This piece holds one driven wheel of an indoor robot and lets it move 7 mm down and 12 mm up. The datum is the wheel's axle line, with the carrier's mid-plane 38 mm inboard of the tyre's centre.
- Two upright 12 mm rods stand in that mid-plane, 40 mm ahead of the axle and 40 mm behind, between plates 59.5 mm below and 130.5 mm above it.
- Bought bushes: 14 mm outside, 12 mm long including a 1 mm flange of 20 mm.
- A 25 N spring round each rod needs 71 mm under the upper plate.
- Axle: 15 mm, with level flats 12 mm apart, 28 mm long. The wheel must come out downward.
- Axle clamp: 52 mm fore and aft, 20 mm wide, 10 mm thick, with two M6 x 20 screws 16 mm ahead of the axle and 16 mm behind.
- Rubber stops, 15 mm high with M6 x 12 studs, end the travel at both plates.
- Loads: 83 N up at the tyre at rest and 119 N at the top of the travel, 36 N fore and aft, 12 N m peak motor torque.

6,000 a year, one shape for both sides.

The motor's torque tries to tilt the carrier on its rods, so one rod gets a long guide. The front boss is 96 mm high with a bush at each end. Their centres are about 86 mm apart, and 12 N m puts 140 N on each. The rear rod only stops the carrier from turning, and a single bush in a 24 mm boss is enough.

A 20 mm aluminium plate, cut to outline, takes both 14 mm bores with 3 mm of wall. They are reamed in one set-up, since the rods bind if the bores are not parallel.

The axle lies in a groove open below, 15.1 mm wide and 11.5 mm deep. The flats stand 0.5 mm out of it, so a clamp screwed on from beneath squeezes them, and the wheel drops out once the clamp is off.

A toe in front and a horn on top carry the rubber stops. The shape is symmetrical about its mid-plane and fits either side.

The part in CadQuery (millimetres):

```python
"""Wheel carrier. The origin is on the floor, 82.5 below the axle line, in the carrier's mid-plane; the front is -y."""

import cadquery as cq

PLATE_Z = 20
PLATE_T = 3
FLOOR_Z = PLATE_Z + PLATE_T
DECK_Z = 213
END_THREAD = 16
END_DRILL = 20
WHEEL_DROOP, WHEEL_RISE, BUMP_H = 7, 12, 15  # rubber stops meet the bottom plate and the deck
ROD_Y = 40
BUSH_D = 14
BUSH_WALL = 1
CARRIER_W = 20
CARRIER_Z = 77
CARRIER_TOP = 141
CARRIER_BOSS = 24
CARRIER_STEP = 6
TOE_Y, TOE_Z, HORN_Z = -62, FLOOR_Z + WHEEL_DROOP + BUMP_H, DECK_Z - WHEEL_RISE - BUMP_H  # seats of the carrier's stops
GROOVE_W, GROOVE_H = 15.1, 11.5  # 0.5 under the axle's flats, so that the clamp squeezes
CLAMP_L = 52
CLAMP_Y = 16
SIDES = (1, -1)
UP, DOWN = "XY", "YX"  # points on a downward seat are (y, x)

# seats on a carrier: the way they face, their height and their points
BUSH_SEATS = [(DOWN, TOE_Z, [(-ROD_Y, 0)]), (UP, CARRIER_TOP, [(0, s * ROD_Y) for s in SIDES])]
BUMP_SEATS = [(DOWN, TOE_Z, [(TOE_Y, 0)]), (UP, HORN_Z, [(0, 0)])]
CLAMP_SEATS = [(DOWN, CARRIER_Z, [(s * CLAMP_Y, 0) for s in SIDES])]


def on_seat(body, way, z, points):
    """The body with the points of a seat selected, ready for holes."""
    return body.copyWorkplane(cq.Workplane(way, origin=(0, 0, z))).pushPoints(points)


def both_sides(half):
    """An outline from its right half."""
    return [*half, *((-x, y) for x, y in half[::-1])]


def tapped(body, seats):
    """Blind M6 threads, drilled deeper at the core size."""
    for seat in seats:
        body = on_seat(body, *seat).hole(6, END_THREAD)
        body = on_seat(body, *seat).hole(5, END_DRILL)
    return body


def carrier_blank(stock=0):
    """A long boss with a toe, a web with a horn, and a short boss; stock, 0 here, would be left on the seats for machining."""
    near, far, half = ROD_Y - CARRIER_BOSS / 2, ROD_Y + CARRIER_BOSS / 2, CARRIER_W / 2
    sole, seat, top, web, lug = TOE_Z - stock, CARRIER_Z - stock, CARRIER_TOP + stock, CARRIER_TOP - CARRIER_STEP, CARRIER_TOP - CARRIER_BOSS
    instep, armpit = (-far, TOE_Z + CARRIER_BOSS + 2), (CLAMP_L / 2, lug)
    outline = [
        (TOE_Y - half, sole), (stock - near, sole), (stock - near, seat), (CLAMP_L / 2, seat), armpit, (far, lug),
        *both_sides([(far, top), (near, top), (near, web), (half, web), (half, HORN_Z)]), instep, (TOE_Y - half, instep[1]),
    ]
    corners = [cq.Vector(0, *c) for c in (instep, armpit, *both_sides([(near, web), (half, web)]))]
    return (
        cq.Workplane("YZ")
        .polyline(outline)
        .close()
        .extrude(half, both=True)
        .edges("|X")
        .filter(lambda e: any((e.Center() - c).Length < 0.01 for c in corners))
        .fillet(4)
    )


groove = cq.Workplane("XY", origin=(0, 0, CARRIER_Z)).box(CARRIER_W, GROOVE_W, GROOVE_H, centered=(True, True, False))
carrier = carrier_blank().cut(groove)
for seat in BUSH_SEATS:  # H7
    carrier = on_seat(carrier, *seat).cskHole(BUSH_D, BUSH_D + 2 * BUSH_WALL, 90)
carrier = tapped(carrier, CLAMP_SEATS + BUMP_SEATS)

result = carrier
```
